Three small gearboxes in each toy robot end in this gear, which makes 300,000 a year; it drives a 2 mm steel axle with a short knurl at the gear's place, and has to pass 0.15 N m when the motor stalls. Its driver has 10 teeth of module 0.5, 20 degrees, shifted outward by 0.3 module, at a centre distance of 12.5 mm, and the stage's ratio is 4:1. The gear runs between two fixed thrust faces 3.8 mm apart; from the lower one, the driver's teeth reach from -0.5 to 3.2 mm, and another gear turns below -0.5 mm.

A ratio of 4:1 gives 40 teeth, and their profile is shifted inward by 0.3 module so that the centre distance stays at 12.5 mm. At a stall the tooth force is 0.15 / 0.010 = 15 N. With a face of 2.5 mm the root stress is about 15 / (2.5 x 0.5 x 0.35) = 34 MPa, which acetal stands for a short stall. It also moulds well at this tooth size.

The hub is 3.3 mm long, so 0.5 mm of end play remains between the thrust faces. Its boss, 5.6 mm across, stands 0.8 mm above the teeth and keeps them off the upper wall.

A ring recess 1 mm deep thins the web to 1.5 mm, so that it doesn't shrink far more than the rim. The bore is 1.94 mm, pressed over the knurl, and a 0.3 mm funnel at each end guides the axle in.

CAD program (CadQuery, mm):

```python
"""Output gear."""

import math
import cadquery as cq

DRAFT = 1.0


def polar(radius, angle):
    return radius * math.cos(math.radians(angle)), radius * math.sin(math.radians(angle))


PIN_TIGHT = 1.94

MODULE = 0.5
WHEEL_TEETH = 40
SHIFT = 0.3


def teeth(count, z0, z1, module=MODULE):
    """A spur gear with 20 degree involute flanks and a tooth on +x, shifted in."""
    shift, pitch, pressure = -SHIFT, module * count / 2, math.radians(20)
    base, root, tip = pitch * math.cos(pressure), pitch - module * (1.25 - shift), pitch + module * (0.95 + shift)

    def flank(radius):
        slant = math.acos(min(base / radius, 1))
        thick = module * (math.pi / 2 + 2 * shift * math.tan(pressure) - 0.08)
        return math.degrees(thick / (2 * pitch) + math.tan(pressure) - pressure - math.tan(slant) + slant)

    radii = (root, base, (base + tip) / 2, tip)
    outline = cq.Workplane("XY", origin=(0, 0, z0)).moveTo(*polar(root, -flank(root)))
    for k in range(count):
        middle = k * 360 / count
        up, down = ([polar(r, middle + side * flank(r)) for r in radii] for side in (-1, 1))
        if k > 0:
            outline = outline.lineTo(*up[0])
        outline = (
            outline.lineTo(*up[1])
            .threePointArc(up[2], up[3])
            .lineTo(*down[3])
            .threePointArc(down[2], down[1])
            .lineTo(*down[0])
        )
    return outline.close().extrude(z1 - z0)


FACE = 2.5

boss = (
    cq.Workplane("XY", origin=(0, 0, 1))
    .circle(5.6 / 2 + 2.3 * math.tan(math.radians(DRAFT)))
    .extrude(2.3, taper=DRAFT)
)

groove = (
    cq.Workplane("XZ")
    .polyline([(3, FACE + 1), (8, FACE + 1), (7.8, 1.5), (3.2, 1.5)])
    .close()
    .revolve(360, (0, 0, 0), (0, 1, 0))
)

gear = teeth(WHEEL_TEETH, 0, FACE).union(boss).cut(groove)

# pin bore with a 45 degree lead-in at both mouths
gear = (
    gear.faces("<Z")
    .workplane(origin=(0, 0, 0))
    .hole(PIN_TIGHT)
    .edges(cq.selectors.BoxSelector((-1.5, -1.5, -1), (1.5, 1.5, 4), boundingbox=True))
    .edges("%CIRCLE")
    .chamfer(0.3)
)

result = gear
```
